Robot link, shoulder to elbow. Datum: shoulder axis; x to the elbow, y across, z rearward.

- Shoulder, between cheeks at y ±145: at 138 drive, 100 mm pilot, nine M12 on 150 mm; at −138 ball bearing, 225 × 22 mm, whose ring floats.
- Crank and push rod swing within y ±90; the crank's hub enters the bearing.
- Elbow at x 850: bearings 80 × 20 mm, outer faces y ±104, caps with six M6 on 102 mm. The forearm between is 130 mm wide.
- Buffers, 50 mm, M10 studs, 42 kN each: (485, 48, 35) facing z; (181, −53, 77) facing 156° from x to z. Two more on the turret, faces 74 mm ahead and behind, 180 mm below the shoulder, y 113, stop the arm 2° beyond 12° and 110° above level.
- Two cables run inside.
- Zeroing pin, 10 mm: comes through the cheek at y −145 into the arm at x 178, z 0, with the arm upright.
- Peak 3.9 kN·m bending, 4.8 kN·m twist.
- 300 a year.

Bending and twist together call for a closed box with a fork at each end. At 300 a year that is a sand casting round one core, in ductile iron, whose toughness also suits the buffers' blows.

The box is 210 mm wide with 9 mm walls. At its side window it is about 145 mm deep and has some 280 cm³, so 3.9 kN·m gives about 14 MPa. The size serves stiffness. The window also supports the core and gives a hold for machining.

The shoulder hub is 276 mm wide, 7 mm clear of each cheek. Its far wall is 28 mm thick for the M12 threads. The near seat is 23 mm deep for a 22 mm bearing, so the ring can float. All four seats are finished in one set-up, which keeps both axes parallel.

A pad across the box carries the tail buffer's 42 kN to the side walls, and two cast lugs meet the turret's buffers. As a beam between the walls the pad sees about 1.4 kN·m. At 15 mm thick, and ending 10 mm short of the walls, it would see over 600 MPa, while ductile iron yields at 250 to 320 MPa; the 9 mm wall around it would help, but not surely enough. So the pad reaches into the box and joins both side walls. At the buffer it is 31 mm thick and 54 mm wide; less the M10 hole that is 7.0 cm³, which gives about 200 MPa. The hole is blind, so the pad's inner face, which the blow stretches, stays whole. Openings through the inner cross walls pass the cables.

The model, in build123d:

```python
"""Lower arm."""

import math
from functools import cache
from itertools import zip_longest
from typing import NamedTuple
from build123d import *

LOWER_ARM = 850
CRANK = 390  # and the forearm's tail
ARM_RANGE = (12, 110)  # above the level; the controller keeps the two arms within ARMS_APART
ARMS_APART = (60, 160)
OVERRUN = 2  # degrees from the end of a range to its buffer
DRAFT = 1.2
LEAD_IN = 1  # chamfer at the mouth of every seat
EDGE_BREAK = 1  # where a hand meets the machined edge of the casting
PITCH = {3: 0.5, 4: 0.7, 5: 0.8, 6: 1, 8: 1.25, 10: 1.5, 12: 1.75, 16: 2, 20: 2.5}  # ISO coarse threads


class Hub(NamedTuple):
    """A round that an outline wraps."""
    x: float
    y: float
    r: float


class Holes(NamedTuple):
    """Drilled holes in a face whose z points out of the metal."""
    face: Plane
    spots: list
    d: float
    depth: float
    kind: str = "through"  # through, blind, reamed, tapped or tapped through
    sunk: tuple = ()  # counterbore: diameter and depth
    fine: float = 0  # pitch of a fine thread
    point: float = 0.18  # of the drill, in diameters
    eased: float = 0  # chamfer at the counterbore's mouth

    @property
    def pitch(self):
        return self.fine or PITCH[self.d]

    @property
    def drill(self):
        """Diameter and depth of the drill."""
        if self.kind.startswith("tapped"):
            return math.ceil((self.d - self.pitch) * 10 - 1e-6) / 10, self.depth + 3 * self.pitch * (self.kind == "tapped")
        return self.d, self.depth


class Seat(NamedTuple):
    """A stepped bore about the z of its face: (diameter, depth) of each step, the widest first."""
    face: Plane
    steps: list
    eased: float = 0  # lead-in of the second step


class Rim(NamedTuple):
    """The broken edges round bosses that are faced; d is their diameter at the face."""
    face: Plane
    d: float
    spots: list = [(0, 0)]


def polar(r, angle):
    return r * math.cos(math.radians(angle)), r * math.sin(math.radians(angle))


def onward(origin, r, angle):
    return origin[0] + polar(r, angle)[0], origin[1] + polar(r, angle)[1]


def swung(x, y, angle):
    return onward(polar(x, angle), y, angle + 90)


def circle_of(d, count, first=0):
    return [polar(d / 2, first + 360 * k / count) for k in range(count)]


def flank(y, x=0, z=0, way=0):
    """The face across a link at y, about the place (x, z); it looks away from the middle, or along way."""
    return Plane((x, y, z), x_dir=(1, 0, 0), z_dir=(0, way or math.copysign(1, y), 0))


def tangent(a, b):
    """Ends of the straight line from the round a to the round b, both on its left (on its right, if the radius is negative)."""
    span = Vector(b.x - a.x, b.y - a.y)
    angle = math.atan2(span.Y, span.X) - math.asin((b.r - a.r) / span.length)
    out = Vector(math.sin(angle), -math.cos(angle))
    return Vector(a.x, a.y) + out * a.r, Vector(b.x, b.y) + out * b.r


def outline(*places):
    """A smooth outline, anticlockwise, round hubs and through corners (x, y, radius)."""
    rounds = [p if isinstance(p, Hub) else Hub(p[0], p[1], 0) for p in places]
    lines = [tangent(a, b) for a, b in zip(rounds, rounds[1:] + rounds[:1])]
    ways = [(b - a).normalized() for a, b in lines]
    arcs = []
    for k, place in enumerate(places):
        start, end = lines[k - 1][1], lines[k][0]
        if not isinstance(place, Hub):
            back = place[2] * math.tan(math.radians(ways[k - 1].get_angle(ways[k])) / 2)
            start, end = start - ways[k - 1] * back, end + ways[k] * back
        arcs.append((start, end))
    with BuildSketch(mode=Mode.PRIVATE) as sketch:
        with BuildLine():
            for k, (start, end) in enumerate(arcs):
                Line(arcs[k - 1][1], start)
                if (end - start).length > 1e-6:
                    TangentArc(start, end, tangent=ways[k - 1])
        make_face()
    return sketch.sketch


def rounded(x0, x1, y0, y1, r):
    return outline((x0, y0, r), (x1, y0, r), (x1, y1, r), (x0, y1, r))


def disc(r, x=0, y=0):
    with BuildSketch(mode=Mode.PRIVATE) as sketch:
        with Locations((x, y)):
            Circle(r)
    return sketch.sketch


def oblong(a, b, width):
    return outline(Hub(*a, width / 2), Hub(*b, width / 2))


def drafted(sketch, plane, height, edge=0, draft=DRAFT):
    """The sketch drawn from the plane to that height along its z, or against it, with draft and a rounded edge."""
    face = sketch.face()
    with BuildPart(mode=Mode.PRIVATE) as part:
        extrude(face if face.normal_at().Z > 0 else -face, abs(height), taper=draft)
        if edge:
            fillet(part.faces().sort_by(Axis.Z)[-1].edges(), edge)
        if height < 0:
            mirror(about=Plane.XY, mode=Mode.REPLACE)
    return plane * part.part


def slab(sketch, y0, y1, edge=0, parting=0, draft=DRAFT):
    """A side outline (x, z) from y0 to y1, drafted both ways from the parting."""
    with BuildPart(mode=Mode.PRIVATE) as part:
        for y, radius in zip((y0, y1), edge if isinstance(edge, tuple) else (edge, edge)):
            if y != parting:
                add(drafted(sketch, Plane.XZ.offset(-parting), parting - y, radius, draft))
    return part.part


def turned(*profile):
    """A solid about z from a closed profile of (radius, z) points."""
    with BuildPart(mode=Mode.PRIVATE) as part:
        with BuildSketch(Plane.XZ):
            with BuildLine():
                Polyline(*[p for p, q in zip(profile, profile[1:] + profile[:1]) if math.dist(p, q) > 1e-6], close=True)
            make_face()
        revolve(axis=Axis.Z)
    return part.part


def at(plane, spots=((0, 0),)):
    """The places of spots on a face."""
    return [plane.location * Pos(*spot) for spot in spots]


def hollow_of(cut):
    """What one hole of a pattern, a seat or a rim takes away."""
    if isinstance(cut, Rim):
        r, b = cut.d / 2, EDGE_BREAK
        return turned((r - 2 * b, b), (r + b, b), (r + b, -2 * b))
    if isinstance(cut, Seat):
        wall, top = [(0, 0)], 0
        for (d, depth), lead in zip_longest(cut.steps, (LEAD_IN, cut.eased)[:len(cut.steps)], fillvalue=0):
            wall += [(d / 2 + lead, -top), (d / 2, -top - lead), (d / 2, -depth)]
            top = depth
        return turned(*wall, (0, -top))
    sunk_d, sunk = cut.sunk or (cut.d, 0)
    drill, deep = cut.drill
    wall = [(0, 0), (sunk_d / 2 + cut.eased, 0), (sunk_d / 2, -cut.eased), (sunk_d / 2, -sunk), (cut.d / 2, -sunk), (cut.d / 2, -cut.depth)]
    if cut.kind.endswith("through"):
        return turned(*wall, (0, -cut.depth))
    return turned(*wall, (drill / 2, -cut.depth), (drill / 2, -deep), (0, -deep - cut.point * drill))


def machined(*cuts):
    """The hollows of seats, rims and hole patterns, in their places."""
    return [place * hollow for cut in cuts for hollow in [hollow_of(cut)] for place in at(cut.face, [(0, 0)] if isinstance(cut, Seat) else cut.spots)]


def inside_edges(part):
    """The edges that lie in a sharp inside corner."""
    faces_at = {}
    for face in part.faces():
        for edge in face.edges():
            faces_at.setdefault(edge, []).append(face)
    found = []
    for edge, faces in faces_at.items():
        if len(faces) == 2:
            middle = edge.position_at(0.5)
            a, b = (f.normal_at(middle) for f in faces)
            if a.get_angle(b) > 8 and part.is_inside(middle + (a - b).normalized() * 0.3):
                found.append(edge)
    return found


class Pivot(NamedTuple):
    """A tapered roller bearing, with the collar that its lip seal runs on and the cap and shim that preload it."""
    bore: float
    outer: float
    width: float
    collar: float
    cap: float
    screw_circle: float
    screw: int
    shim: float  # its bore, and the cap's, which clear the cage
    nose: float  # the most that may bear on the cone's small end, inside the cage


ELBOW_PIVOT = Pivot(50, 80, 20, 60, 120, 102, 6, 72, 56)  # bearing 32010
CAP_SCREWS = 6
TIGHT_SEAT = 0.04
BALL_SEAT = 0.02
ELBOW_GAP = 69
ELBOW_FACE = 110


def cap_holes(face, pivot):
    return Holes(face, circle_of(pivot.screw_circle, CAP_SCREWS, 30), pivot.screw, 15, "tapped")


def fork_cuts(x, pivot, face, gap):
    """A bearing seat through each leg of a fork, bored in line, and the caps' screw holes; the seals' mandrel stops on the fork's face."""
    return [cut for y in (-face, face) for cut in (Seat(flank(y, x), [(pivot.outer - TIGHT_SEAT, face - gap)]), cap_holes(flank(y, x), pivot))]


def drawn_in(height):
    """How far the draft takes a wall in, so far from the parting."""
    return round(abs(height) * math.tan(math.radians(DRAFT)), 2)


def boss_rims(r, x, z, near, far, parting=0):
    """The near and the far end of a boss across a link; r is its radius at the parting."""
    return [Rim(flank(y, x, z, way), round(2 * (r - drawn_in(y - parting)), 1)) for y, way in ((near, -1), (far, 1))]


class Reducer(NamedTuple):
    """A two-stage cycloidal reducer; z runs from its output face toward the motor."""
    output: float
    pilot: float
    body: float
    flange: float
    flange_z: tuple
    spigot: float
    length: float
    case_spots: list
    case_screw: int
    output_spots: list
    output_screw: int
    crank_circle: float
    teeth: tuple  # of the input gear, and of each crankshaft's spur gear
    bore: float

    @property
    def sun(self):
        """Pitch diameter of the input gear."""
        return self.crank_circle * self.teeth[0] / sum(self.teeth)

    @property
    def ratio(self):
        return round(1 + PINS * self.teeth[1] / self.teeth[0], 2)


def in_threes(d, *angles):
    """Output screws stand in three groups, between a reducer's crankshafts."""
    return [polar(d / 2, 90 + 120 * k + angle) for k in range(3) for angle in angles]


SHOULDER_REDUCER = Reducer(200, 100, 240, 284, (97, 119), 240, 119, circle_of(262, 24, 7.5), 10, in_threes(150, -15, 0, 15), 12, 92, (10, 36), 44)  # size 160
PINS = 40
LARGE_BUFFER, LARGE_BUFFER_STUD = 50, 10  # as long as it is across; solid polyurethane of 95 Shore A, which takes about 420 J at 42 kN
CLIP_BOSS_R = 12
ZERO_PIN = 10
ZERO_R = 178
ZERO_BOSS_R = 14
CRANK_ROOT_R, CRANK_END_R, CRANK_STOP_Y = 83, 32, -53
CRANK_TAPER = math.degrees(math.asin((CRANK_ROOT_R - CRANK_END_R) / CRANK))


def crank_stop(origin, angle, way, along):
    """The foot of a buffer that the crank meets as it turns that way to that angle, so far along its edge."""
    out = angle + way * (90 - CRANK_TAPER)
    (x, z), (u, w) = onward(onward(origin, CRANK_ROOT_R + LARGE_BUFFER, out), along, out - way * 90), polar(-1, out)
    return Plane((x, CRANK_STOP_Y, z), x_dir=(0, 1, 0), z_dir=(u, 0, w))


ARM_STOP_HALF = 24
ARM_HALF, ARM_WALL, ARM_EDGE = 105, 9, 12
ARM_HUB_R, ARM_HUB_Y, ARM_GAP, ARM_PLATE = 146, 138, 90, 28
ARM_ELBOW_R = 72
ARM_WINDOW = ((422, -50), (555, -28), 58)
ARM_LUG = [(0, -100, 2), (0, -194, 6), (25, -186, 8), (60, -50, 2)]  # from the face of the buffer that it meets, and from the shoulder's axis
ARM_PASSAGE = 44  # half width of the cable ways through its two cross walls
HUB_BEARING, HUB_FLOAT = (180, 225, 22), 1  # 61836; its outer ring floats in the lower arm
ARM_NEAR_SEAT = Seat(flank(-ARM_HUB_Y), [(HUB_BEARING[1] + BALL_SEAT, HUB_BEARING[2] + HUB_FLOAT)])
ARM_PILOT = Seat(flank(ARM_HUB_Y), [(SHOULDER_REDUCER.pilot, ARM_PLATE)])  # bored through, in line with the near seat
ARM_OUTPUT_HOLES = Holes(flank(ARM_HUB_Y), SHOULDER_REDUCER.output_spots, 12, ARM_PLATE, "tapped through")
ARM_ELBOW_CUTS = fork_cuts(LOWER_ARM, ELBOW_PIVOT, ELBOW_FACE, ELBOW_GAP)
ARM_RIMS = boss_rims(ARM_HUB_R, 0, 0, -ARM_HUB_Y, ARM_HUB_Y) + boss_rims(ARM_ELBOW_R, LOWER_ARM, 0, -ELBOW_FACE, ELBOW_FACE)
TAIL_BUFFER_X, TAIL_BUFFER_Y, TAIL_BUFFER_Z = 485, 48, 35  # the solid far leg of the forearm's tail meets it just past 160 degrees
TAIL_PAD_HALF, TAIL_PAD_Y, TAIL_PAD_LOW = 28, 86, 3  # the pad reaches down into the box, where it joins both side walls and carries the blow to them; the buffer stands square on its draft
TAIL_BUFFER_HOLE = Holes(Plane((TAIL_BUFFER_X, TAIL_BUFFER_Y, TAIL_BUFFER_Z), x_dir=(1, 0, 0), z_dir=(0, *polar(1, 90 - DRAFT))), [(0, 0)], LARGE_BUFFER_STUD, 17, "tapped")
FOLD_STOP = crank_stop((0, 0), ARMS_APART[0] - OVERRUN, -1, 145)  # its buffer catches the crank if the forearm falls, and stands square on the pad's draft
FOLD_STOP_HOLE = Holes(Plane(FOLD_STOP.offset(-drawn_in(CRANK_STOP_Y)).location * Rot(0, -DRAFT, 0)), [(0, 0)], LARGE_BUFFER_STUD, 20, "tapped")
ARM_ZERO_HOLE = Holes(flank(-ARM_HUB_Y + 4, ZERO_R), [(0, 0)], ZERO_PIN, 16, "reamed")
ARM_CLIP_Y = 69
ARM_CLIP_SPOTS = [(215, -50), (758, -30)]
ARM_CLIP_HOLES = Holes(flank(ARM_HALF), [(x, -z) for x, z in ARM_CLIP_SPOTS], 8, ARM_HALF - ARM_CLIP_Y, "tapped through")  # for clips on the bosses inside
ARM_SCOOP = [(540, -116, 6), (790, -108, 36)]  # x, z and radius of the ends of the hollow in its front


def arm_back(inset=0):
    """Its rear edge, from the elbow down, with its hump."""
    i = inset
    return [(600, 43 - i, 300), (378 - i, 17 - i, 10 + i), (362 - i, 64 - i, 20 - i), (296 + i, 64 - i, 20 - i), (282 + i, 38 - i, 10 + i)]


def arm_lug(way):
    """It meets the front (1) or the rear (-1) buffer just past that end of the range."""
    angle = ARM_RANGE[way < 0] - way * OVERRUN
    return outline(*[(*swung(way * (ARM_STOP_HALF + LARGE_BUFFER + x), z, -angle), r) for x, z, r in ARM_LUG[::way]])


def arm_scoop(grown=0):
    (x0, z0, r0), (x1, z1, r1) = ARM_SCOOP
    length = math.hypot(x1 - x0, z1 - z0)
    return Plane((x0, 0, z0), z_dir=(x1 - x0, 0, z1 - z0)) * turned((0, -grown), (r0 + grown, -grown), (r1 + grown, length), (0, length))


@cache
def lower_arm_form(stock=0):
    """The outside of the casting, with stock on the faces that are milled."""
    side = outline(Hub(0, 0, ARM_HUB_R - 14), (400, -124, 1500), (760, -88, 300), Hub(LOWER_ARM, -4, ARM_ELBOW_R - 14), *arm_back(), (165, 40, 90))
    foot = [(p.X, p.Z) for u, w in ((28, 0), (-28, 0), (-28, -16)) for p in [FOLD_STOP.from_local_coords((0, u, w))]]
    with BuildPart() as arm:
        add(slab(side, -ARM_HALF, ARM_HALF, ARM_EDGE))
        add(slab(disc(ARM_HUB_R), -ARM_HUB_Y - stock, ARM_HUB_Y + stock))
        add(slab(disc(ARM_ELBOW_R, LOWER_ARM), -ELBOW_FACE - stock, ELBOW_FACE + stock))
        add([slab(arm_lug(way), ARM_GAP, ARM_HUB_Y - 6, 0, ARM_GAP) for way in (1, -1)])
        add(slab(oblong((ARM_HUB_R - 10, 0), (ZERO_R, 0), 2 * ZERO_BOSS_R + 2), -ARM_HALF + 2, -ARM_HUB_Y + 4, 0, -ARM_HALF + 2))
        add(slab(rounded(TAIL_BUFFER_X - TAIL_PAD_HALF, TAIL_BUFFER_X + TAIL_PAD_HALF, 10, TAIL_BUFFER_Z + 1, 4), -TAIL_PAD_Y, TAIL_PAD_Y, 3))
        fillet(inside_edges(arm.part), 4)
        add(slab(outline((foot[0][0], 32, 2), (250, 32, 2), (*foot[2], 10), (*foot[1], 3), (*foot[0], 0)), CRANK_STOP_Y - 28, 0))
    return arm.part


@cache
def lower_arm_room():
    """The core: both forks, the hollow between them, its passages and its windows."""
    w, inner = ARM_WALL, ARM_HALF - ARM_WALL
    with BuildPart() as room:
        add(slab(outline((-200, -215, 30), (135, -215, 30), (135, 30, 20), (162, 56, 20), (162, 215, 30), (-200, 215, 30)), -ARM_GAP, ARM_GAP, 10))
        add(slab(outline((147, -129 + w, 14), (400, -124 + w, 1490), (720, -92 + w, 12), (608, 43 - w, 12), *arm_back(w)[1:], (147, 40 - w, 14)), -inner, inner, 5))
        add(arm_scoop(w), mode=Mode.SUBTRACT)
        add(arm_scoop())
        add([slab(rounded(TAIL_BUFFER_X - TAIL_PAD_HALF, TAIL_BUFFER_X + TAIL_PAD_HALF, TAIL_PAD_LOW, TAIL_BUFFER_Z + 1, 4), way * ARM_HALF, 0, 0, way * ARM_HALF) for way in (-1, 1)], mode=Mode.SUBTRACT)  # leaves the tail buffer's pad, from wall to wall
        add(slab(outline((775, -125, 20), (975, -125, 30), (975, 125, 30), (578, 125, 20), (598, 60, 20)), -inner + 3, inner - 3, 10))  # clears the tail over its buffer's stroke
        add([slab(disc(ARM_ELBOW_R - 10, LOWER_ARM), way * inner, way * ELBOW_GAP, 3, way * inner, 8) for way in (-1, 1)], mode=Mode.SUBTRACT)
        add([slab(disc(CLIP_BOSS_R + 2, *spot), ARM_HALF, ARM_CLIP_Y, 0, ARM_HALF, 3) for spot in ARM_CLIP_SPOTS], mode=Mode.SUBTRACT)
        add(slab(rounded(120, 170, -90, 0, 12), -ARM_PASSAGE, ARM_PASSAGE, 10))
        add(slab(oblong((648, -35), (718, -35), 62), -ARM_PASSAGE, ARM_PASSAGE, 10))
        add(slab(oblong(*ARM_WINDOW), -ARM_HALF - 30, ARM_HALF + 30))
        add(slab(disc(HUB_BEARING[1] / 2 - 5), -ARM_GAP + 5, -ARM_HUB_Y - 30, 0, -ARM_GAP + 5))
        add(slab(disc(ARM_HUB_R - 24), ARM_GAP - 5, ARM_HUB_Y - ARM_PLATE, 8, ARM_GAP - 5))
        add(slab(disc(SHOULDER_REDUCER.pilot / 2 - 3), ARM_GAP, ARM_HUB_Y + 30, 0, ARM_GAP))
    return room.part


with BuildPart() as arm:
    add(lower_arm_form())
    add(lower_arm_room(), mode=Mode.SUBTRACT)
    add(machined(ARM_NEAR_SEAT, ARM_PILOT, ARM_OUTPUT_HOLES, *ARM_ELBOW_CUTS, *ARM_RIMS, TAIL_BUFFER_HOLE, FOLD_STOP_HOLE, ARM_ZERO_HOLE, ARM_CLIP_HOLES), mode=Mode.SUBTRACT)

result = arm.part
```
